When the rear door of a car charger is opened, a plunger switch must cut the power to both cars, and this part holds that switch inside the column. Its M12 neck points to the rear, 1,178 mm above the ground and 44.5 mm in from the inner face of the left side wall, and needs a seat for its shoulder 25 mm in front of the shut door's inner face; the switch body ahead of the seat is 22 mm high, and the plunger has 4 mm of travel. The side wall is free only between a socket opening that ends at 1,161 mm and a nut that begins at 1,192.6; allow 20 N along the plunger, the most that shutting the door takes, in a dry enclosure, for 2,000 chargers a year.

The switch only tells the truth if its seat stays put, so stiffness along the plunger matters most. I make a plain angle, laser-cut from 1.5 mm galvanised sheet and folded once. One arm carries the switch, and the other, 25 mm long, lies along the side wall and is welded to it.

With 20 N at 43 mm from the fold, a strip 24 mm wide sees 20 × 43 / (24 × 1.5² / 6) = 96 MPa and gives way by about 0.4 mm, a tenth of the plunger's travel. In 1 mm sheet it would be 1.3 mm.

The 24 mm height covers the switch body and fits the free strip of wall, with 5 mm to the socket opening below and 2.6 mm to the nut above. The hole is 12.2 mm for the M12 neck and leaves 5.9 mm of sheet above and below. The bracket is powder coated with the column after welding.

CAD program (OpenSCAD, mm):

```openscad
// Switch bracket. An angle on the left wall; the door switch's hole is at the origin.
// z points to the rear door, y up and x to the wall; z = 0 is the face toward the door, and the switch's shoulder seats on the other.

$fn = 96;

T = 1.5;  // sheet of the enclosure
BEND_R = 1.5;
FOLD = BEND_R + T;
WIDTH = 240;
SWITCH_X = -74;
SWITCH_HOLE = 12.2;
BRACKET_W = 24;
BRACKET_LEG = 25;
BRACKET_REACH = WIDTH / 2 - T + SWITCH_X;

eps = 0.01;

// Points of an arc about centre c, from angle a to angle b.
function arc(c, r, a, b, n = $fn / 4) =
    [for (i = [0 : n]) c + r * [cos(a + (b - a) * i / n), sin(a + (b - a) * i / n)]];

module section(reach, leg, half) {
    bend = [reach - FOLD, -FOLD];
    polygon(concat(
        [[-half, 0], [-half, -T]],
        arc(bend, BEND_R, 90, 0),
        [[reach - T, -leg], [reach, -leg]],
        arc(bend, FOLD, 0, 90)
    ));
}

module bracket() {
    difference() {
        rotate([90, 0, 0])
            linear_extrude(height = BRACKET_W, center = true)
                section(BRACKET_REACH, BRACKET_LEG, BRACKET_W / 2);
        translate([0, 0, -T - eps])
            cylinder(h = T + 2 * eps, r = SWITCH_HOLE / 2);
    }
}

bracket();
```
